People inside an air shower move its glazed door by this handle, and someone will tug it with 500 N while the door is locked. It fits over two fixed spigots that stand 220 mm apart on the leaf, each Ø11.7 and 14 mm long, with a groove 5 mm wide and Ø10 at the bottom, centred 7 mm from the leaf's face. A gloved hand needs 40 mm behind the grip, the handle may stand no more than 75 mm into the chamber, and it is wiped with alcohol; 400 a year.

A bent bar needs no joints to trap dirt. I take solid Ø20 304, bend it to a U with a 30 mm centreline radius, and polish it.

With the grip's centre 55 mm from the leaf, the hand gets 45 mm, and the handle stands out 65 mm. The straight grip between the bends is 160 mm long. A 500 N tug at mid-span gives 500 × 220 / 4 = 27,500 N mm, and on the bar's 785 mm³ that is 35 MPa.

The spigots decide the feet. Each end is drilled Ø12 and 16 mm deep, so the handle slides on with 0.3 mm of play and bottoms on the leaf, not on the spigot. An M4 set screw in each foot, 7 mm from the end, reaches into the groove and locks it. The 4 mm wall round the socket gives that screw its thread. Both screws enter from the same side, which faces down on the door and keeps them out of sight.

The part in CadQuery (millimetres):

```python
"""Inner pull."""

import cadquery as cq

PULL_SPAN = 220
PULL_OUT = 55
PULL_D = 20
PULL_R = 30
SPIGOT_L = 14
PULL_SET_THREAD = 4
PULL_BORE = 12
PULL_DEPTH = 16


def holes(plane, places, d, reach):
    """Round cutters for whatever lies within reach of the plane."""
    return plane.pushPoints(places).circle(d / 2).extrude(reach, both=True)


def pull(bore):
    half = PULL_SPAN / 2
    path = (
        cq.Workplane("XY")
        .moveTo(-half, 0)
        .lineTo(-half, -PULL_OUT + PULL_R)
        .tangentArcPoint((-half + PULL_R, -PULL_OUT), relative=False)
        .lineTo(half - PULL_R, -PULL_OUT)
        .tangentArcPoint((half, -PULL_OUT + PULL_R), relative=False)
        .lineTo(half, 0)
    )
    return (
        cq.Workplane("XZ", origin=(-half, 0, 0))
        .circle(PULL_D / 2)
        .sweep(path)
        .cut(holes(cq.Workplane("XZ"), [(-half, 0), (half, 0)], bore, PULL_DEPTH))
    )


handle = pull(PULL_BORE).cut(
    holes(
        cq.Workplane("XY").workplane(offset=-PULL_D / 2),
        [(s * PULL_SPAN / 2, -SPIGOT_L / 2) for s in (-1, 1)],
        PULL_SET_THREAD,
        PULL_D / 2,
    )
)

result = handle
```
